Ahead of a telescope's barrel, something must carry the front lens and let a sunshade slide over it.

- Its rear end butts against a band on the barrel, and its front end against the lip of the lens mount, 125.5 mm further forward.
- Spigots on both neighbours enter it, 14 mm deep at the rear and 6 mm at the front. They are turned to suit its bore and soldered.
- The sunshade's ring, bored 58.2 mm, slides along the outside with 0.2 mm of play on the diameter. Felt pads rub on the same surface.
- When the telescope is laid down, about 7.5 N acts sideways 128 mm ahead of the rear end.
- To keep the instrument from being front-heavy: 90 g at most.
- The inside must not reflect light.
- 200 a year; salt air.

A plain drawn brass tube meets all of this. Its drawn surface is already a good slide, and the lathe only has to face both ends square so that the lens mount seats true. C260 is the usual drawn-tube brass.

The ring's bore less its play gives an outside diameter of 58 mm. The length is the distance between the shoulders, 125.5 mm.

Mass decides the wall. At 0.4 mm the tube weighs about 78 g; at 0.5 mm it would weigh 97 g and miss the limit. Strength is no concern: 7.5 N × 128 mm over a section modulus of about 1,040 mm³ is under 1 MPa. The price of so thin a wall is that a hard knock can dent it.

The tube is blackened, then polished back to brown outside, so the bore stays dark.

The part in CadQuery (millimetres):

```python
"""Front sleeve."""

import cadquery as cq

RING_AT = 150
CELL_AT = 12
RING_W = 3.5
SLEEVE_D = 58
THIN_WALL = 0.4
CROWN_T = 3.5
FLINT_T = 4.5
RETAINER_L = 4
CELL_RIM = 3
MOUNT_LIP = 1
NOSE_L = RETAINER_L + CROWN_T + FLINT_T
MOUNT_AT = CELL_AT + NOSE_L + CELL_RIM
BAND_AT = RING_AT + RING_W
SLEEVE_L = BAND_AT - MOUNT_AT - MOUNT_LIP

d = SLEEVE_D
wall = THIN_WALL
length = SLEEVE_L

result = (
    cq.Workplane("XY")
    .circle(d / 2)
    .circle(d / 2 - wall)
    .extrude(length)
)
```
